Needed: a cover for a square electronics box with white LEDs inside, sunk into the deck of a transport platform.

- Box rim: 230 mm square outside with 40 mm corners, 224 mm inside with 37 mm corners.
- Inside each wall, at mid-length and 6 mm below the rim, is a 90° vee groove, 1 mm deep and 32 mm long.
- The deck's surface is 14 mm above the rim. Containers slide over it and must not touch the cover.
- Beside the rim, the surrounding frame starts 121 mm from the centre.
- It opens and closes by hand, without tools or loose fasteners.
- The light must show evenly from above.
- Five a year.

With grooves already in the box, the lid can hold itself. A skirt 9 mm deep and 1.8 mm thick drops inside the walls with 0.25 mm of play. Each side has a vee bead, 30 mm long and 1 mm high, which reaches 0.75 mm past the wall's inner face. The box's long walls, free at the rim, bow out to let it in; the skirt, held by the plate only 6 mm above the bead, hardly bends. Its 45 degree flanks let it out again when the lid is prised up.

For that, the top plate overhangs the box by 2 mm all round, as a lip for the fingernails. At 234 mm square it still leaves 4 mm to the frame. The plate is 3 mm thick, so it lies 11 mm below the deck.

It is printed solid in translucent PETG for an even glow, top face on the bed, so the skirt rises without support. The plate has no holes: even one of 4 mm would show as a spot in the glow, and dirt and drips could fall through it onto the electronics.

The model, in FreeCAD:

```python
"""Lid. z = 0 lies on the housing's rim."""

import FreeCAD as App
import Part
from FreeCAD import Vector

LEAD_IN = 0.5
HOUSING_HALF = 115
HOUSING_CORNER = 40
HOUSING_WALL = 3
HOUSING_IN = HOUSING_HALF - HOUSING_WALL
LID_T, LID_LIP, SKIRT_H, SKIRT_T, SKIRT_PLAY, BEAD, BEAD_L, BEAD_DROP = 3, 2, 9, 1.8, 0.25, 1, 30, 6


def rounded_square(half, corner, z, height):
    box = Part.makeBox(2 * half, 2 * half, height, Vector(-half, -half, z))
    return box.makeFillet(corner, [e for e in box.Edges if e.BoundBox.ZLength > height / 2])


def edges_at(shape, z):
    return [e for e in shape.Edges if abs(e.CenterOfMass.z - z) < 0.001]


def lid_beads(z, play=0):
    """Four vee beads with 45 degree flanks: they click in by hand, and let go when the lid is prised up by its lip."""
    root, high = HOUSING_IN - SKIRT_PLAY, BEAD + play
    length = BEAD_L / 2 + 4 * play
    profile = Part.makePolygon([
        Vector(root, -length, z - high),
        Vector(root + high, -length, z),
        Vector(root, -length, z + high),
        Vector(root, -length, z - high),
    ])
    bead = Part.Face(profile).extrude(Vector(0, 2 * length, 0))
    return [bead.rotated(Vector(0, 0, 0), Vector(0, 0, 1), a) for a in range(0, 360, 90)]


half, corner = HOUSING_IN - SKIRT_PLAY, HOUSING_CORNER - HOUSING_WALL - SKIRT_PLAY
skirt = rounded_square(half, corner, -SKIRT_H, SKIRT_H)
skirt = skirt.makeChamfer(LEAD_IN, edges_at(skirt, -SKIRT_H))
skirt = skirt.cut(rounded_square(half - SKIRT_T, corner - SKIRT_T, -SKIRT_H, SKIRT_H))
plate = rounded_square(HOUSING_HALF + LID_LIP, HOUSING_CORNER + LID_LIP, 0, LID_T)
plate = plate.makeChamfer(LID_T / 2, edges_at(plate, LID_T))

result = plate.multiFuse([skirt] + lid_beads(-BEAD_DROP)).removeSplitter()
Part.show(result)
```
